The lower block of a hopper vibrator, 200 a year. Two leaf springs rise from its ends, leaning back 15° from upright, and carry the trough. The balancing mass sits high up behind, so this block should stay under 1 kg.

Datum: the front leaf's face at the block's underside; y runs rearward. The leaves are 60 mm wide and 150 mm apart, and each is held by two M5 screws 32 mm apart, about 10 mm up. An electromagnet stands on top, with M5 threads in its base on the centre line at y = 85 and 109. Upright side plates, 90 mm apart inside, take M5 screws at y = 33, 88 and 141, 13 mm up. An M4 earth screw comes from above at y = 43, 12 mm off centre.

At 48 Hz each leaf pulls with 140 N either way and bends its fixing with 5 N·m; the magnet pulls with up to 90 N. There is 20 mm of air beneath.

Two leaves that must stay parallel need two parallel end faces. I saw both ends of a flat bar at the same 15°, so the block itself sets the lean and no wedges are needed.

The bar is 6061, 90 mm wide to fill the space between the side plates, 150 long and 20 high: 0.73 kg. In steel it would be 2.1 kg, low down where the mass isn't wanted.

The 20 mm height puts the leaf screws at mid-height. Their M5 threads are 11 mm deep in the slanted ends, square to the leaf, so the heads seat flat. The side threads are 14 mm deep, since aluminium threads must hold against a load that reverses 48 times a second.

The magnet is screwed from below through two clearance holes. Their counterbores, 5.5 mm deep, sink the heads into the underside. The M4 earth thread is in the top, in front of the magnet.

The part in CadQuery (millimetres):

```python
"""Vibrator foot, drawn at its place in the machine: the brief's datum lies at y = 617, z = 30."""

import math
import cadquery as cq


def pairs(x, *ys):
    """Places left and right of the middle."""
    return [(side * x, y) for y in ys for side in (-1, 1)]


PITCH = {2.5: 0.45, 3: 0.5, 4: 0.7, 5: 0.8, 6: 1}  # ISO 261 coarse threads
CLEAR = {2.5: 2.9, 3: 3.4, 4: 4.5, 5: 5.5, 6: 6.6}  # ISO 273 medium clearance holes
PLATE_T = 10
LEAN = 15
LEAF_Y = 617
LEAF_SPAN = 150
LEAF_L = 110
BUFFER_H = 20
SOLE_Z = PLATE_T + BUFFER_H
SOLE_W = 90
SOLE_H = 20
SOLE_TOP = SOLE_Z + SOLE_H
LEAF_SCREWS = pairs(16, 10, LEAF_L - 10)
LEAF_FOOT = 0.5  # from the foot's lower edge up to the leaf
CHEEK_SCREWS = [(y, SOLE_TOP - 7) for y in (650, 705, 758)]
MAGNET_SCREWS = [(0, 702), (0, 726)]
SINK5_D, SINK5_DEEP, SOLE_EARTH = 10, 5.5, (12, 660)


def level(z):
    return cq.Workplane("XY", origin=(0, 0, z))


def across_x(x):
    """A workplane with y and z as its axes; it looks toward +x."""
    return cq.Workplane("YZ", origin=(x, 0, 0))


def holes(wp, points, d, depth):
    """Holes that go behind the plane; a negative depth goes before it."""
    return wp.pushPoints(points).circle(d / 2).extrude(-depth)


def tapped(wp, points, d, depth):
    """Blind threads, with the tap drill three pitches deeper."""
    drill_depth = depth + math.copysign(3 * PITCH[d], depth)
    return holes(wp, points, d, depth).union(holes(wp, points, d - PITCH[d], drill_depth))


SIDE_THREAD = 9
SLANT = math.tan(math.radians(LEAN))
UP_LEAF = cq.Vector(0, math.sin(math.radians(LEAN)), math.cos(math.radians(LEAN)))
LEAF_SEATS = [
    cq.Plane(
        origin=cq.Vector(0, LEAF_Y + k * LEAF_SPAN, SOLE_Z) + UP_LEAF * LEAF_FOOT,
        xDir=cq.Vector(way, 0, 0),
        normal=cq.Vector(way, 0, 0).cross(UP_LEAF),
    )
    for k, way in ((0, 1), (1, -1))
]
LEAF_THREAD = 11
CHEEK_THREAD = 14


def leaning_bar(z0, width, height, screws):
    """Flat bar, sawn at the leaves' lean, with their threads in both ends."""
    y0, y1 = (LEAF_Y + (z - SOLE_Z) * SLANT for z in (z0, z0 + height))
    bar = (
        across_x(-width / 2)
        .polyline([(y0, z0), (y0 + LEAF_SPAN, z0), (y1 + LEAF_SPAN, z0 + height), (y1, z0 + height)])
        .close()
        .extrude(width)
    )
    for seat in LEAF_SEATS:
        bar = bar.cut(tapped(cq.Workplane(seat), screws, 5, LEAF_THREAD))
    return bar


def make_vibrator_foot():
    foot = leaning_bar(SOLE_Z, SOLE_W, SOLE_H, LEAF_SCREWS[:2])
    for side in (-1, 1):
        foot = foot.cut(tapped(across_x(side * SOLE_W / 2), CHEEK_SCREWS, 5, side * CHEEK_THREAD))
    return (
        foot.cut(tapped(level(SOLE_TOP), [SOLE_EARTH], 4, SIDE_THREAD))
        .cut(holes(level(SOLE_TOP), MAGNET_SCREWS, CLEAR[5], SOLE_H))
        .cut(holes(level(SOLE_Z), MAGNET_SCREWS, SINK5_D, -SINK5_DEEP))
    )


result = make_vibrator_foot()
```
